In a spot welding gun, the transformer's terminal has to be joined to the fixed electrode's holder by a rigid conductor. Both contact faces lie in one plane.

Datum is the line through the terminal's two M8 threads, which are 28 mm apart. The terminal pad is 60 mm wide and ends 18 mm below this line. The aluminium holder starts 54 mm below it and has two M8 threads on the centre line, at 94 and 115 mm. Conical washers, 18 mm across and 2 thick, go under the screw heads.

It carries 10 kA in pulses for a tenth of the time. The moving jaw's plates, on the other pole, pass on both sides with 60 mm between them, and a hinge pin crosses 30 mm in front of the contact plane. The ends are water cooled, the air is damp and full of spatter. 400 a year.

10 kA for a tenth of the time heats like a steady 3.2 kA. I take a copper bar of 48 x 10 mm, 480 mm², which gives 6.6 A/mm². Over about 100 mm its resistance is 3.6 microhms, so it makes some 36 W, which flow into the cooled ends.

48 mm of width leaves 6 mm of air to the jaw's plates on each side. At 10 mm thick, with washer and screw head on top, it stands 20 mm out, and the hinge pin is 30 away.

The bar is 144 mm long and flat, since both faces lie in one plane. It has four 9 mm holes: two side by side at the terminal, and two in line at the holder, where it overlaps 74 mm of the face.

The outline is cut by laser, the holes are drilled, and the bar is tumbled to remove burrs that would hold the contact faces apart. It is tinned, because bare copper would make the aluminium corrode in damp air.

The model, in build123d:

```python
"""Bus bar. x points up, and the line through the terminal's two threads lies at x = -362; the contact face is z = 0."""

import math
from collections import namedtuple
from build123d import *

PITCH = {3: 0.5, 4: 0.7, 5: 0.8, 6: 1, 8: 1.25, 10: 1.5, 12: 1.75, 16: 2, 20: 2.5}
TAP_DRILL = {3: 2.5, 4: 3.3, 5: 4.2, 6: 5, 8: 6.8, 10: 8.5, 12: 10.2, 16: 14}
CLEAR = {3: 3.4, 4: 4.5, 5: 5.5, 6: 6.6, 8: 9, 10: 11, 12: 13.5, 16: 17.5, 20: 22}
CUT = Mode.SUBTRACT
WAYS = {"+X": (1, 0, 0), "-X": (-1, 0, 0), "+Y": (0, 1, 0), "-Y": (0, -1, 0), "+Z": (0, 0, 1), "-Z": (0, 0, -1)}


def on(way, x=0, y=0, z=0):
    """The plane through a point that looks along an axis."""
    return Plane((x, y, z), x_dir=(0, 1, 0) if "X" in way else (1, 0, 0), z_dir=WAYS[way])


def rect(x0, x1, y0, y1, r=0):
    return [(x0, y0, r), (x1, y0, r), (x1, y1, r), (x0, y1, r)]


XY = Plane.XY


def outline(corners, plane=XY):
    """A face through corners (u, v) or (u, v, radius)."""
    edges, ends = [], []
    for before, here, after in zip([corners[-1], *corners], corners, [*corners[1:], corners[0]]):
        a, p, b = (Vector(*q[:2]) for q in (before, here, after))
        r = here[2] if len(here) > 2 else 0
        if r:
            u, v = (a - p).normalized(), (b - p).normalized()
            half = math.acos(u.dot(v)) / 2
            ends.append((p + u * (r / math.tan(half)), p + v * (r / math.tan(half))))
            edges.append(Edge.make_three_point_arc(ends[-1][0], p + (u + v).normalized() * (r / math.sin(half) - r), ends[-1][1]))
        else:
            ends.append((p, p))
    edges += [Edge.make_line(a[1], b[0]) for a, b in zip(ends, [*ends[1:], ends[0]]) if (a[1] - b[0]).length > 1e-6]
    return plane * Face(Wire(edges))


def prism(plane, corners, z0, z1, draft=0, mode=Mode.ADD):
    """An outline extruded from z0 to z1; with draft it narrows toward z1."""
    extrude(outline(corners, plane.offset(z0)), abs(z1 - z0), dir=plane.z_dir * math.copysign(1, z1 - z0), mode=mode) if not draft else \
        loft([outline(corners, plane.offset(z0)), outline(inset(corners, abs(z1 - z0) * math.tan(math.radians(draft))), plane.offset(z1))], ruled=True, mode=mode)


def inset(corners, by):
    """The outline that lies a step inside another."""
    sense = math.copysign(1, sum(a[0] * b[1] - b[0] * a[1] for a, b in zip(corners, [*corners[1:], corners[0]])))
    out = []
    for before, here, after in zip([corners[-1], *corners], corners, [*corners[1:], corners[0]]):
        a, p, b = (Vector(*q[:2]) for q in (before, here, after))
        u, v = (p - a).normalized(), (b - p).normalized()
        n = (Vector(-u.Y, u.X) + Vector(-v.Y, v.X)) * (sense / (1 + u.dot(v)))
        r = here[2] if len(here) > 2 else 0
        out.append((p.X + n.X * by, p.Y + n.Y * by, r and r - by * sense * math.copysign(1, u.cross(v).Z)))
    return out


def spun(plane, profile, mode=Mode.ADD):
    """A profile of (diameter, z) or (diameter, z, radius), revolved about the plane's normal."""
    side = Plane(plane.origin, x_dir=plane.x_dir, z_dir=-plane.y_dir)
    revolve(outline([(p[0] / 2, *p[1:]) for p in profile], side), Axis(plane.origin, plane.z_dir), mode=mode)


Holes = namedtuple("Holes", "plane spots d depth thread through sink reamed above", defaults=[0, False, None, False, 0])


def cleared(plane, spots, size, depth, **more):
    return Holes(plane, spots, CLEAR[size], depth, 0, True, **more)


def core_size(holes):
    return TAP_DRILL[holes.d] if PITCH.get(holes.d) == holes.thread else holes.d - holes.thread


def drill(*sets):
    for h in sets:
        top = h.above + 0.01
        profile = [(h.sink[0], top), (h.sink[0], -h.sink[1]), (h.d, -h.sink[1])] if h.sink else [(h.d, top)]
        profile.append((h.d, -h.depth))
        if h.thread and not h.through:
            profile += [(core_size(h), -h.depth), (core_size(h), -h.depth - 2 * h.thread)]
        with BuildPart(mode=Mode.PRIVATE) as hole:
            spun(XY, [(0, top), *profile, (0, profile[-1][1])])
        add([h.plane.location * Pos(*spot) * hole.part for spot in h.spots], mode=CUT)


def plate(corners, thick, *holes, windows=()):
    with BuildPart() as p:
        prism(XY, corners, 0, thick)
        for window in windows:
            prism(XY, window, 0, thick, mode=CUT)
        drill(*holes)
    return p.part


def through(spots, size, thick):
    return cleared(on("+Z", z=thick), spots, size, thick)


BUS_BAR = rect(-490, -346, -24, 24, 5)
BUS_THICK = 10
BUS_TOP, BUS_FOOT = [(-362, -14), (-362, 14)], [(-456, 0), (-477, 0)]

result = plate(BUS_BAR, BUS_THICK, through(BUS_TOP + BUS_FOOT, 8, BUS_THICK))
```
